- Holds a thermostat's sensing bulb against a heated plate on the outside of a vacuum oven's chamber, so that the bulb follows the plate's temperature.
- Depths count from the cabinet's front face. The plate is aluminium 6061, 4 mm thick, and runs from 36 to 326 mm.
- The bulb is 5 mm in diameter and lies between 167.5 and 232.5 mm. Its 1.5 mm capillary leaves toward the back.
- An insulating board stands behind the chamber from 337 to 387 mm. It has a 12 mm hole, centred 4 mm above the plate's face and 14 mm from its long edge.
- The bulb is pushed in through this hole once the board is in place, and nobody can see the plate by then.
- A strip heater's edge lies 11 mm from the hole's axis. Insulation lies 16.5 mm above the plate.
- The plate works at up to 220 °C, and at about 250 °C when the cut-out trips. There is no load beyond the bulb.
- 800 a year.

The bulb has to be fitted blind from behind, so the well is a guide as well as a holder. It is a plain tube 180 mm long, from 160 to 340 mm behind the front. Its front end lies 7.5 mm beyond the bulb. Its rear end stands 3 mm inside the board's hole with 2 mm of room round it, so the bulb can't slip past. But the bulb would catch on a square end: in the 12 mm hole it may lie 3.5 mm off the axis, and the bore alone takes it only within 0.1 mm. So the rear mouth has a 1 mm chamfer inside, which leaves 0.4 mm of the wall at the end. That takes the bulb from 1.1 mm off, which the fitter can find by feel.

The outside diameter is 8 mm. Lying on the plate, the tube then has its axis 4 mm up, in line with the hole, and its flank is 7 mm from the heater. The 5.2 mm bore leaves 0.1 mm round the bulb: enough to slide, with little air for the heat to cross.

I use aluminium 6061-T6 because it conducts well and can be welded to a plate of the same alloy. Tube drawn to order already has the section, so each piece is only sawn to length, deburred and countersunk at the rear. That suits 800 a year.

The part in build123d (millimetres):

```python
"""Bulb well. Its front end is z = 0, 160 mm behind the cabinet's front face; z runs toward the back."""

from build123d import *

WELL_D = 8
WELL_BORE = 5.2
WELL_L = 180
WELL_LEAD_IN = 1  # chamfer inside the rear mouth, where the bulb is pushed in blind
UP = (Align.CENTER, Align.CENTER, Align.MIN)
CUT = Mode.SUBTRACT


def disc(d, z0, z1, at=((0, 0),), mode=Mode.ADD):
    with Locations(*[(x, y, z0) for x, y in at]):
        Cylinder(d / 2, z1 - z0, align=UP, mode=mode)


def bore(d, z0, z1, at=((0, 0),)):
    disc(d, z0, z1, at, CUT)


outside = WELL_D
inside = WELL_BORE
length = WELL_L
edge = WELL_LEAD_IN

with BuildPart() as sleeve:
    disc(outside, 0, length)
    bore(inside, 0, length)
    if edge:
        chamfer(sleeve.faces().sort_by(Axis.Z)[-1].edges().sort_by(SortBy.LENGTH)[0], edge)  # the bore's edge only

result = sleeve.part
```
